When a vacuum interrupter breaks current, metal vapour flies off its contacts. If it settles on the ceramic wall, the wall conducts. Design the shield that catches it. Heights count from the plane where the contacts meet.

- Ceramic tube: bore 76 mm, with an inner rib of bore 70.1 mm, 8 mm wide and metallised, centred at height 0. The rib carries the shield.
- Contacts: Ø56, 8 mm thick. The lower one moves down 13 mm.
- Upper stem: Ø24 above a Ø34 head that ends at +22 mm. Below, a Ø54 cup moves with the lower contact and must enter the shield.
- The shield is electrically floating, with 24 kV across the gap.
- The whole bottle passes through a vacuum brazing furnace, then stays sealed for life.
- 1,800 a year.

The furnace settles the material. Copper expands more than alumina, so a stiff shield would load the ceramic rib. Oxygen-free copper, dead soft, yields instead, and it releases little gas into the vacuum.

The shield is a cup of 1 mm wall, Ø70 to sit in the rib, and 96 mm long. It reaches 48 mm to either side of the contact plane, so it still covers the lower contact when that has dropped 13 mm. The wall stands 6 mm off the contacts' rims.

The upper end turns in to a Ø46 hole, which narrows the vapour's way out but keeps 11 mm from the stem. The lower end stays open for the moving Ø54 cup.

The blank is about Ø178, 2.5 times the cup's diameter. That is too much for one draw, so it takes three with an anneal between. The 8 mm outer corner radius and deburred edges keep the field low.

The shield needs a stop. A plain wall has 0.1 mm of play in the rib, so it would slide down through it before the braze can hold, and no jig can stay inside a closed bottle. The wall therefore has three dimples pressed outward, 4 mm across and 1 mm high, evenly spaced and centred at +6 mm. The shield goes in from above, and the dimples rest on the rib's upper edge while the bottle stands upright in the furnace.

The part in build123d (millimetres):

```python
"""Vapour shield."""

from math import atan2, cos, degrees, dist, radians, sin
from build123d import *

def polar(radius, angle, centre=(0, 0)):
    return (centre[0] + radius * cos(radians(angle)), centre[1] + radius * sin(radians(angle)))


def heading(start, end):
    return degrees(atan2(end[1] - start[1], end[0] - start[0]))


SHIELD_D, SHIELD_L, SHIELD_T, SHIELD_HOLE = 70, 96, 1, 46
DIMPLE_D, DIMPLE_H, DIMPLE_Z = 4, 1, 6  # pressed outward; they rest on the ceramic's rib


def outline(points, plane=Plane.XY):
    """A polygon; a third number rounds that corner."""
    with BuildSketch(plane) as sketch:
        Polygon(*[p[:2] for p in points], align=None)
        for radius in sorted({p[2] for p in points if any(p[2:])}):
            corners = [p[:2] for p in points if p[2:] == (radius,)]
            fillet([v for v in sketch.vertices() if any(dist(c, (v.X, v.Y)) < 1e-5 for c in corners)], radius)
    return sketch.sketch


def folded(points, thickness, radius, plane):
    """The section of a bent strip; the metal lies to the left of the points."""
    ways = [heading(a, b) for a, b in zip(points, points[1:])]
    near, far = [points[0]], [polar(thickness, ways[0] + 90, points[0])]
    for point, before, after in zip(points[1:], ways, ways[1:]):
        turn = (after - before + 180) % 360 - 180
        near.append((*point, radius + thickness * (turn > 0)))
        far.append((*polar(thickness / cos(radians(turn / 2)), before + turn / 2 + 90, point), radius + thickness * (turn < 0)))
    return outline([*near, points[-1], polar(thickness, ways[-1] + 90, points[-1]), *far[::-1]], plane)


radius, half = SHIELD_D / 2, SHIELD_L / 2
dome = (DIMPLE_D**2 / 4 + DIMPLE_H**2) / (2 * DIMPLE_H)  # a dimple's outer radius
dimples = [(*polar(radius + DIMPLE_H - dome, 60 + 120 * k), DIMPLE_Z) for k in range(3)]
with BuildPart() as piece:
    with Locations(*dimples):
        Sphere(dome)
    Cylinder(radius - SHIELD_T / 2, SHIELD_L, mode=Mode.SUBTRACT)  # leaves the caps, rooted in the wall
    revolve(folded([(radius, -half), (radius, half), (SHIELD_HOLE / 2, half)], SHIELD_T, 7, Plane.XZ), Axis.Z)
    with Locations(*dimples):
        Sphere(dome - SHIELD_T, mode=Mode.SUBTRACT)

result = piece.part
```
